A hydraulic cylinder raises a scissor lift, and its lower end needs something to push against. That cross member is your part.

Datum: the cylinder's heel pin, on the vehicle's centre plane, 50 mm above a steel base plate. With the lift down the cylinder pushes 42 kN at 46° to the floor, so 29 kN backward and 30 kN down. Two lugs, 23 mm either side of centre, pass this on; their back edges are upright, 45 mm behind the pin. The base is stiffly supported only at two walls, 740 mm apart.

Two service props, each 30 mm wide and centred 332 mm from the middle, must also stop against your part. Their tails arrive from behind, 145 mm behind the pin and 20 mm above the base.

A pump unit begins 170 mm behind the pin, and cables pass 88 mm above the base. 40 a year.

The 30 kN downward would bend the base between its walls, so the part acts as a beam across the vehicle: M = 30 kN x 740 mm / 4 = 5.6 kNm. A rectangular tube, 100 x 60 x 6 mm with its broad side down, has a section modulus of about 30,400 mm³. That gives roughly 180 MPa without counting the base's help, about half the yield of S355.

The 100 mm width puts one face at the lugs' back edges and the other where the props' tails arrive. Height is 60 mm, which leaves 28 mm below the cables. Between its corner radii the face is flat from 12 to 48 mm above the base, so the tails touch flat steel.

The length of 720 mm covers the props, whose outer sides are 347 mm from the middle, and leaves 10 mm to each wall for fitting. It is plain stock, sawn square and welded to base and lugs; it needs no holes.

The model, in build123d:

```python
"""Sleeper. It runs along Z, across the vehicle, from the middle of one sawn end, with X forward and Y up.

The brief's datum, the heel pin on the centre plane, lies at X 95, Y 20, Z 360.
"""

import math
from functools import cache
from build123d import *

def sin(degrees):
    return math.sin(math.radians(degrees))


def cos(degrees):
    return math.cos(math.radians(degrees))


cross_wall = 6
cross_r = 12
sleeper_w = 100
sleeper_h = 60
sleeper_l = 720


def box_tube(w, h, wall, r, length, mitres=(0, 0)):
    """Hollow section along Z from 0, w along X; a mitre moves its end by tan(angle) * x."""
    with BuildPart() as tube:
        with BuildSketch(Plane.XY.offset(-w)):
            RectangleRounded(w, h, r)
            RectangleRounded(w - 2 * wall, h - 2 * wall, r - wall, mode=Mode.SUBTRACT)
        extrude(amount=length + 2 * w)
        for z, angle, keep in zip((0, length), mitres, (Keep.TOP, Keep.BOTTOM)):
            split(bisect_by=Plane((0, 0, z), z_dir=(-sin(angle), 0, cos(angle))), keep=keep)
    return tube.part


@cache
def make_sleeper():
    return box_tube(sleeper_w, sleeper_h, cross_wall, cross_r, sleeper_l)


result = make_sleeper()
```
